Design the cover that closes a gas tap and sets how its knob moves; 160,000 a year.

Datum: the body's top face and the spindle axis.

- M3 holes in the body 13 mm left and right.
- Spindle 8 mm. Round it turns a plug head, 10.6 mm across and 7.5 mm high.
- A 2.5 mm drive pin in the spindle sticks out to 7.7 mm radius. At off it points rearward, centred 7 mm up, and a spring lifts it. It must drop 2 mm before it can turn, then turn 160° anticlockwise between stops. Full press is 4 mm.
- An M5 adjusting screw, 12.5 mm behind the axis, lies level with the face. It may rise 1 mm, no more, and must take a 3 mm screwdriver.
- The ignition switch rests 10.5 mm up, has a 12.4 mm hole, and hooks under a 20 mm rim at the face; the body is 18.5 mm across there.

The stops take 1.5 N·m.

Notch, track, stops and screw guard all open downwards, so one core can form them. That points to die-cast zinc: at 160,000 a year the die costs little per piece, and the casting needs only tumbling.

The track is a 160° sector of 8.3 mm radius. Its ceiling lies 2 mm below the top of the resting pin, and a 2.68 mm wide notch rises from it at off. So the knob stays locked until it is pressed 2 mm.

At a stop, 1.5 N·m acts at about 6.7 mm, or 224 N. The pin meets the stop's flat wall along only about 2 mm, so wear there is to be tested.

The outside is 20 mm across for the switch's hooks, with a 12 mm neck to centre it. Two ears, 3 mm thick, take the M3 screws. A low hood reaches over the adjusting screw: its recess allows 1 mm of rise, and a 3.6 mm hole admits the screwdriver but not the screw. The walls have draft.

The model, in CadQuery:

```python
"""Tap cover. The drive pin rests in a notch at off; pressed, it runs in a track between two stops. A hood stops the adjusting screw after 1 mm, while the O-ring that seals it is still in its smooth bore, deep in the body. Heights count from 33.5 mm below the body's top face, and +y points rearward."""

from math import asin, cos, degrees, radians, sin
import cadquery as cq

NOTCH = 2
LOW = 160
BODY_Z = 33.5
BYPASS_Y = 12.5
COVER_SCREW = 13
PLUG_TOP = 41
PIN_Z = 40.5
COVER_Z = 44
SPINDLE_D = 8
PIN_D = 2.5
EAR_T = 3
COVER_R = 10


def polar(r, angle):
    return r * cos(radians(angle)), r * sin(radians(angle))


def turned(points):
    """An outline of (radius, height), revolved about the z axis."""
    return cq.Workplane("XZ").polyline(points).close().revolve()


GATE_LIFT = 1
GATE_THREAD = 5
NECK_R, NECK_TOP, HOOD_H = SPINDLE_D / 2 + 2, COVER_Z + 2, GATE_LIFT + 1.8

track, ceiling, roof, bore = 8.3, PIN_Z + PIN_D / 2 - NOTCH, PLUG_TOP + 1, SPINDLE_D / 2 + 0.05
base = cq.Workplane("XY", origin=(0, 0, BODY_Z))

ears = base.slot2D(2 * COVER_SCREW + 7.5, 7.5).extrude(EAR_T, taper=2)
hood = base.center(0, BYPASS_Y / 2).slot2D(BYPASS_Y + 8.4, 8.4, 90).extrude(HOOD_H, taper=2)

# The pin's track: a sector, widened by half the pin's clearance width at both stops
half_width = (PIN_D + 0.5) / 2
spread = degrees(asin(half_width / track))
pin_track = (
    base.moveTo(*polar(half_width / sin(radians(LOW / 2)), 270 + LOW / 2))
    .lineTo(*polar(track, 90 - spread))
    .threePointArc(polar(track, 90 + LOW / 2), polar(track, 90 + LOW + spread))
    .close()
    .extrude(ceiling - BODY_Z, taper=1.5)
)
notch = cq.Workplane("XY", origin=(0, 0, ceiling)).box(
    PIN_D + 0.18, track - 0.3, NOTCH, centered=(True, False, False)
)

cover = (
    turned([(0, BODY_Z), (COVER_R, BODY_Z), (COVER_R - 0.3, COVER_Z - 0.8), (COVER_R - 1.1, COVER_Z), (NECK_R, COVER_Z), (NECK_R, NECK_TOP), (0, NECK_TOP)])
    .union(ears)
    .union(hood)
    .cut(pin_track)
    .cut(notch)
    .cut(turned([(0, BODY_Z), (5.8, BODY_Z), (5.55, roof), (bore + 0.05, roof), (bore, NECK_TOP), (0, NECK_TOP)]))
)

# Screw holes, drilled from the underside; local x runs along y
cover = (
    cover.copyWorkplane(cq.Workplane("YX", origin=(0, 0, BODY_Z)))
    .pushPoints([(0, -COVER_SCREW), (0, COVER_SCREW)])
    .hole(2 * 1.7)
    .pushPoints([(BYPASS_Y, 0)])
    .cboreHole(2 * 1.8, GATE_THREAD + 0.5, GATE_LIFT, HOOD_H)
)

result = cover
```
